An inductive limit switch rides on each end of a robot's saddle and looks down at the beam, its sensing face 32 mm above the beam's flat top. Each of the two needs a target at its own end of the stroke, so 240 a year. Take the switch's centre at the end of the stroke as zero: the target must start 2 mm past it and still be under the centre at 55 mm, where the shock absorber is fully pressed in. A holder blocks the way at 79. Across the travel, a guide block passes 8.6 mm to one side of the switch's axis and a steel ram 13.5 mm to the other. With the absorber fully pressed in, the block's flange also reaches over the target's near end, 31.5 mm above the beam. The sensing range is 5 mm, the beam's wall is 10 mm thick, and the saddle shakes the beam at every stop.

The target has to stand almost as high as the switch, in a lane only 22 mm wide. A solid bar does that without shaking as a bent tab might. I saw it from flat S235, which the switch senses well, and zinc it.

At 30 mm high it leaves a 2 mm gap, well inside the 5 mm range, and stays 1.5 mm under the guide block's flange. It is 60 mm long, from 2 to 62, so the switch still sees it when the absorber is spent and the saddle cannot pass the signal. Its 12 mm width leaves 2.6 mm to the guide block and 7.5 mm to the ram. Two M4 × 35 screws, 36 mm apart, go down through it into the beam's wall with 10 mm of thread. Their heads sink into counterbores 5 mm deep, so nothing stands up into the gap.

The part in OpenSCAD (millimetres):

```openscad
/*
Traverse dog. The limit switch stays over it through the shock absorber's stroke.

x = 0 is the end that the switch meets first, 2 past the switch's centre at the end of the stroke; x points back toward the saddle. z = 0 is the beam's top.
*/

$fn = 96;

CLEARANCE = 4.5;  // ISO 273
POCKET = 7.5;  // counterbores for cap screws
DOG_L = 60;
DOG_W = 12;
DOG_H = 30;
GRIP = DOG_H - 5;
eps = 0.01;

// The holes through what the screws clamp.
module hole() {
    translate([0, 0, -eps])
        cylinder(d = CLEARANCE, h = GRIP + 2 * eps);
}

// Counterbores over the heads.
module pocket() {
    translate([0, 0, GRIP])
        cylinder(d = POCKET, h = DOG_H - GRIP + eps);
}

difference() {
    translate([-DOG_L, -DOG_W / 2, 0])
        cube([DOG_L, DOG_W, DOG_H]);
    for (x = [-DOG_L + 12, -12])
        translate([x, 0, 0]) {
            hole();
            pocket();
        }
}
```
